To store and release the snap of a changeover switch, a spring strut pushes with up to 355 N on an 8 mm pin, 8.03 mm at its seat, that swings 86° about a hub, 40 mm away; the part wanted joins pin and hub. From the hub's axis, with x toward that pin, the hub is 16.03 mm in diameter with flats 13 mm apart, parallel to a line 47.8° clockwise from x as seen from the front, and a second 8 mm pin, an m6 dowel, at x 18 drives a toothed sector. The part has 4.7 mm of depth between strut and sector, and the spring's seat, a 16 mm disc, starts 8.4 mm from the outer pin's axis; both pins and the hub must sit without play under repeated shocks and up to 16 N m from a hand on the handle, in 6,000 pieces a year.

With 4.7 mm between strut and sector, the lever is a flat plate of 4 mm. It is laser cut from 42CrMo4 already tempered to 30 HRC, so no heat treatment follows that could distort the holes, and then blackened.

Strength matters most at the hub. The flats are about 9.3 mm long, so 16 N m puts 16 / 0.0093 = 1.7 kN on their ends, over only 4 mm of thickness. They are broached, and the hub is pressed in, so shocks find no play to hammer.

The outline tapers from a 13 mm radius round the hub to 8 mm round the outer pin. That leaves 5 mm of steel round the hub and 4 mm round the pin, and the tip passes the spring's seat by 0.4 mm. Both pin holes are reamed for press fits; between hub and inner pin 6 mm of steel remains.

CAD program (build123d, mm):

```python
"""Crank."""

from math import acos, atan2, cos, degrees, radians, sin, tan
from build123d import *

LEVER = 4  # thickness of the plate


def polar(radius, angle, centre=(0, 0)):
    return (centre[0] + radius * cos(radians(angle)), centre[1] + radius * sin(radians(angle)))


def bearing(start, toward):
    return degrees(atan2(toward[1] - start[1], toward[0] - start[0]))


DOWEL_SEAT = 7.99  # an undersize reamer for m6 dowel pins of 8
PIVOT = (44, -48.5)
PIVOT_ANGLE = bearing((0, 0), PIVOT)
CRANK = 40
PIN = 8
SEAT = 16
HUB_FLATS = 13
SECTOR_PIN_RADIUS = 18


def boss(diameter, start, end, spots=((0, 0),), plane=Plane.XY, draft=0, mode=Mode.ADD):
    """Round bodies along the plane's normal, which narrow from start to end by the draft."""
    length = abs(end - start)
    places = [plane.location * Pos(x, y, (start + end) / 2) * Rot(180 * (end < start), 0, 0) for x, y in spots]
    with Locations(*places):
        if draft:
            Cone(diameter / 2, diameter / 2 - length * tan(radians(draft)), length, mode=mode)
        else:
            Cylinder(diameter / 2, length, mode=mode)


def bore(diameter, start, end, spots=((0, 0),), plane=Plane.XY, draft=0):
    boss(diameter, start, end, spots, plane, draft, Mode.SUBTRACT)


def flatted(diameter, across, start, end, turn=0, mode=Mode.ADD, at=(0, 0)):
    """A round seat with two driving flats."""
    with BuildSketch(Plane((*at, start))) as sketch:
        Circle(diameter / 2)
        Rectangle(2 * diameter, across, rotation=turn, mode=Mode.INTERSECT)
    extrude(sketch.sketch, amount=end - start, mode=mode)


def arm(root, tip, length, start, end, at=(0, 0), turn=0):
    """A lever between two round ends of the given radii, turned from X."""
    angle = degrees(acos((root - tip) / length))
    with BuildSketch(Plane((*at, start), (*polar(1, turn), 0))) as sketch:
        with BuildLine():
            ThreePointArc(polar(root, angle), (-root, 0), polar(root, -angle))
            Line(polar(root, -angle), polar(tip, -angle, (length, 0)))
            ThreePointArc(polar(tip, -angle, (length, 0)), (length + tip, 0), polar(tip, angle, (length, 0)))
            Line(polar(tip, angle, (length, 0)), polar(root, angle))
        make_face()
    extrude(sketch.sketch, amount=end - start, dir=(0, 0, 1))


with BuildPart() as part:
    arm(13, 8, CRANK, 0, LEVER)
    flatted(SEAT, HUB_FLATS, 0, LEVER, PIVOT_ANGLE, Mode.SUBTRACT)
    bore(DOWEL_SEAT, 0, LEVER, [(SECTOR_PIN_RADIUS, 0)])
    bore(PIN, 0, LEVER, [(CRANK, 0)])

result = part.part
```
